This piece joins a robot arm's foot to the square tube that it stands on. Take the arm's axis as the centre, with y to the rear.

Above: the foot is 108 mm across. Four M5 × 16 screws on a 97 mm circle, at 30, 120, 210 and 300 degrees, pass 10 mm of foot and need threads. Two 4 mm dowels at (0, ±48.5) must stand up from your piece. An O-ring of 80 mm bore seals on its top.

Below: the tube is 150 mm square with 6 mm walls, sealed with tape. Four M8 bolts run down inside it at (±62, ±62). Two 3 mm dowels at (0, ±72) rise 4.5 mm into your piece, and their distance varies by ±0.15.

A lead comes up at (64, 0) through an M12 gland. The arm twists and tilts the joint with 82 N m at its peak. Plants nearby are misted. Sixty a year.

The piece is a flat adapter between two bolt patterns, so it is cut by laser from 8 mm 6061-T6 plate, 180 mm square. The M8 holes are cut with it. The other holes are drilled, reamed and tapped in one jig, which ties threads and dowels to each other, and the dowel slot is milled. It stays bare, as 6061 stands up to damp air.

The M5 screws engage 16 - 10 = 6 mm of thread. At the peak tilt the most loaded one is pulled with 2 × 82/(4 × 0.0485) = 845 N. The twist passes by friction under the screws, and the dowels only locate.

The upper dowels are pressed into holes reamed 0.03 under size. The lower ones enter from beneath, where two round holes would bind as their distance varies. The rear one is therefore a 3.02 mm hole, and the front one a slot 3.02 wide and 4.02 long that points at it. Both are 5.5 deep. They leave at least 1.6 mm of metal above, so no water gets through there. The M8 holes and the M5 threads do run right through into the tube, outside the O-ring. A bonded sealing washer therefore goes under each M8 head, and the M5 screws are set in medium threadlocker, which fills their threads.

The model, in CadQuery:

```python
"""Arm plate."""

import cadquery as cq

RISER, RISER_WALL, RISER_BOLT, ARM_PLATE, ARM_PLATE_T = 150, 6, 62, 180, 8
GLAND_X = 64
BASE_PCD = 97
CLEAR = {2.5: 2.9, 3: 3.4, 4: 4.5, 5: 5.5, 6: 6.6, 8: 9}
PIN_GRIP, PIN_SLIP = 0.03, 0.02  # holes for dowels are reamed so much under where they are pressed in, and over where they slide
PIN_SLOT = 1  # a dowel's slot is so much longer than wide


def drilled(d, depth):
    """A blind hole, up from z = 0, that ends in the drill's point."""
    return (
        cq.Workplane("XZ")
        .polyline([(0, 0), (d / 2, 0), (d / 2, depth), (0, depth + 0.3 * d)])
        .close()
        .revolve(360, (0, 0), (0, 1))
    )


def dowel_slot(d, depth):
    """It lies along y and points at the dowel or pilot that locates the piece: its flanks clock, and its length takes up their distance."""
    width = d + PIN_SLIP
    return cq.Workplane("XY").slot2D(PIN_SLOT + width, width, 90).extrude(depth)


RISER_PIN_Y = (RISER - RISER_WALL) / 2
RISER_PIN_OUT = (7, 5)  # they stand out so far below and above
BASE_BOLT_ANGLE = 30
PLATE_PIN_DEPTH = RISER_PIN_OUT[1] + 0.5

plate = (
    cq.Workplane("XY")
    .box(ARM_PLATE, ARM_PLATE, ARM_PLATE_T, centered=(True, True, False))
    .edges("|Z")
    .fillet(8)
    .faces(">Z")
    .workplane(origin=(0, 0, ARM_PLATE_T))
    .rarray(2 * RISER_BOLT, 2 * RISER_BOLT, 2, 2)
    .hole(CLEAR[8])
    .polarArray(BASE_PCD / 2, BASE_BOLT_ANGLE, 360, 4)
    .hole(5)
    .polarArray(BASE_PCD / 2, 90, 360, 2)
    .hole(4 - PIN_GRIP)
    .pushPoints([(GLAND_X, 0)])
    .hole(12)
    .cut(drilled(3 + PIN_SLIP, PLATE_PIN_DEPTH).translate((0, RISER_PIN_Y, 0)))
    .cut(dowel_slot(3, PLATE_PIN_DEPTH).translate((0, -RISER_PIN_Y, 0)))
)

result = plate
```
